The bottom deck of a stock cage swings up through 93° about this part, which runs across the whole cage.

- Two fixed brackets carry it, each 5 mm thick with an 11.5 mm hole. Their outer faces are 732 mm apart.
- The deck's side rails, 20 mm wide and centred 630 mm apart, turn on it in 10.5 mm holes. Between rail and bracket it also passes through a plastic spacer with a 10.5 mm bore.
- Each rail loads it with 290 N when the deck is full.
- It goes in from one side, through all the holes in turn, with the deck in place.
- It must not work its way out, and must be removable with hand tools.
- Wet conditions.
- One for each cage, 3,000 a year.

A plain 10 mm rod fits every bore with room for zinc, and the bright surface of drawn bar needs no turning. The steel is S235, zinc plated.

The load acts 48.5 mm inside the bracket's middle, so the moment is 290 x 48.5 = 14.1 N m, and the stress 143 MPa on 98 mm³.

The rod is 733 mm long, 0.5 mm more than the brackets at each end. A screw and a wide washer at each end then tighten against the rod and not against the bracket, and the rod stays free to turn. Thread lock keeps the screws from shaking loose, and a spanner still undoes them. For these screws both ends are tapped M6, 10 mm deep. A 1 mm chamfer on each end helps the rod find its way through the row of holes.

CAD program (OpenSCAD, mm):

```openscad
// Base rod.

$fn = 96;

tube_d = 22;
side_x = 350;
plate_x = side_x + tube_d / 2;  // inner face of the brackets
tap_d = 6;
tap_depth = 10;
rod_d = 10;
rod_float = 0.5;
rod_chamfer = 1;
bracket_t = 5;
outer_x = plate_x + bracket_t;

base_rod_half = outer_x + rod_float;

eps = 0.01;

module chamfered_rod() {
    rotate_extrude()
        polygon([
            [0, -base_rod_half],
            [rod_d / 2 - rod_chamfer, -base_rod_half],
            [rod_d / 2, -base_rod_half + rod_chamfer],
            [rod_d / 2, base_rod_half - rod_chamfer],
            [rod_d / 2 - rod_chamfer, base_rod_half],
            [0, base_rod_half]
        ]);
}

module tap_hole() {
    translate([0, 0, base_rod_half - tap_depth])
        cylinder(d = tap_d, h = tap_depth + eps);
}

module rod() {
    difference() {
        chamfered_rod();
        tap_hole();
        mirror([0, 0, 1]) tap_hole();
    }
}

rod();
```
